The end hoops of a carrier's load frame lean inward at their shoulders, and this piece joins each upright post to the hoop's level top bar. Both neighbours are 30 mm square tube in one plane; taking the end of the post's centre line as the datum, the top bar's centre line begins 76 mm inward and 143 mm higher. The joints are welded and must leave no open tube ends for rain, a satellite antenna of about 1 kg with its mount is all that the hoop's top carries, and 80 pieces are needed a year.

The load is trifling, so the neighbours decide the section: the same 30 x 30 x 1.5 mm S235 tube meets them face to face and closes their ends.

The two given points set the rest. The piece leans atan(76 / 143) = 28 degrees from upright and is 162 mm long on its centre line.

Each joint is cut on the line that halves its angle, so that both tubes show the same cut face and the weld runs round an even seam. At the post the direction changes by 28 degrees, which gives a 14 degree mitre. At the top bar it changes by 62 degrees, which gives 31 degrees. A saw with a swivelling head makes both cuts, and there are no holes. Turned over, the same piece fits the left or the right shoulder.

The part in OpenSCAD (millimetres):

```openscad
// Hoop slope, lying along X about the middle of its centre line.
//
// The end at -X meets the post, the end at +X meets the top bar, and +Y is the hoop's outer side.

$fn = 96;

TUBE = 30;
TUBE_WALL = 1.5;
SHOULDER_Z = 740;
HOOP_TOP_Z = 883;
HOOP_LEAN = 28;
SLOPE_L = (HOOP_TOP_Z - SHOULDER_Z) / cos(HOOP_LEAN);
SLOPE_MITRES = [-HOOP_LEAN / 2, 45 - HOOP_LEAN / 2];

module rounded_square(size, r) {
    offset(r = r) square(size - 2 * r, center = true);
}

module piece(length, size, wall, mitres) {
    ends = [
        for (k = [0, 1])
            let (way = 2 * k - 1)
                for (y = [-way * size, way * size])
                    [way * length / 2 + y * tan(mitres[k]), y]
    ];

    intersection() {
        rotate([90, 0, 90])
            linear_extrude(height = length + 2 * size, center = true)
                difference() {
                    rounded_square(size, 2 * wall);
                    rounded_square(size - 2 * wall, wall);
                }
        linear_extrude(height = 2 * size, center = true)
            polygon(ends);
    }
}

piece(SLOPE_L, TUBE, TUBE_WALL, SLOPE_MITRES);
```
